A robot's floor track has a walkway of sheet-steel covers down its middle, and we need the upright that carries them at each foot. It stands across the track on a steel cross tube 200 mm wide, and the underside of the cover lies 236 mm above that tube. The cover is a downturned channel, 392 mm wide inside, held by two M6 screws from above, 150 mm either side of its middle. Uprights are 1,131 mm apart. Each cover is 2,258 mm long, rests on two of them and runs on 564 mm past each. A fitter with tools may put 1.5 kN on any spot. It's a dusty weld shop, and we need 1,000 a year.

The job is to hold a cover 236 mm up and give its screws a thread. A single plate on edge does both, so I cut it from 12 mm S235, weld it to the tube, and drill and paint it afterwards.

It is 380 mm wide, which leaves 6 mm a side inside the cover. The M6 threads go 12 mm deep into the top edge, with 3 mm of plate either side of them. That edge is what sets the thickness.

A solid plate would weigh 8.4 kg. A 280 × 136 mm window takes out 3.5 kg and leaves a 50 mm rim. A fitter on the very end of a cover puts more than his 1.5 kN on the nearer upright: 1.5 × (1,131 + 564) / 1,131 = 2.25 kN. With that in the middle of the top rim, taken as a simple beam, the bending is 2,250 × 280 / 4 = 158 N·m, or 31.5 MPa. The window's corners have 30 mm radii.

CAD program (CadQuery, mm):

```python
"""Tread bearer, drawn lying flat about its middle: +y is up, and its foot on the tube is at y = -118."""

import cadquery as cq

PITCH = {3: 0.5, 4: 0.7, 5: 0.8, 6: 1, 8: 1.25, 10: 1.5, 12: 1.75, 14: 2, 16: 2, 20: 2.5, 24: 3, 36: 4}
SECTION = 5655
FEET = 10
FOOT_PITCH = 2 * SECTION / FEET
BEAM = (200, 300, 10, 20)
CROSS_TUBE = (200, 60, 10, 20)
TREAD = (400, 2 * FOOT_PITCH - 4, 40, 4)
TREAD_HOLES = (-150, 150)
BEARER = (380, BEAM[1] - CROSS_TUBE[1] - TREAD[3], 12)


def tapped(d, depth):
    """A blind thread below y = 0, with its core hole three pitches deeper."""
    core, floor = (d - PITCH[d]) / 2, -depth - 3 * PITCH[d]
    return (
        cq.Workplane("XY")
        .polyline([(0, 0), (0, floor - 0.6 * core), (core, floor), (core, -depth), (d / 2, -depth), (d / 2, 0)])
        .close()
        .revolve(360, (0, 0), (0, 1))
    )


w, h, t = BEARER
window = cq.Workplane("XY").box(w - 100, h - 100, t, centered=(True, True, False)).edges("|Z").fillet(30)
bearer = cq.Workplane("XY").box(w, h, t, centered=(True, True, False)).cut(window)
for x in TREAD_HOLES:
    bearer = bearer.cut(tapped(6, 12).translate((x, h / 2, t / 2)))

result = bearer
```
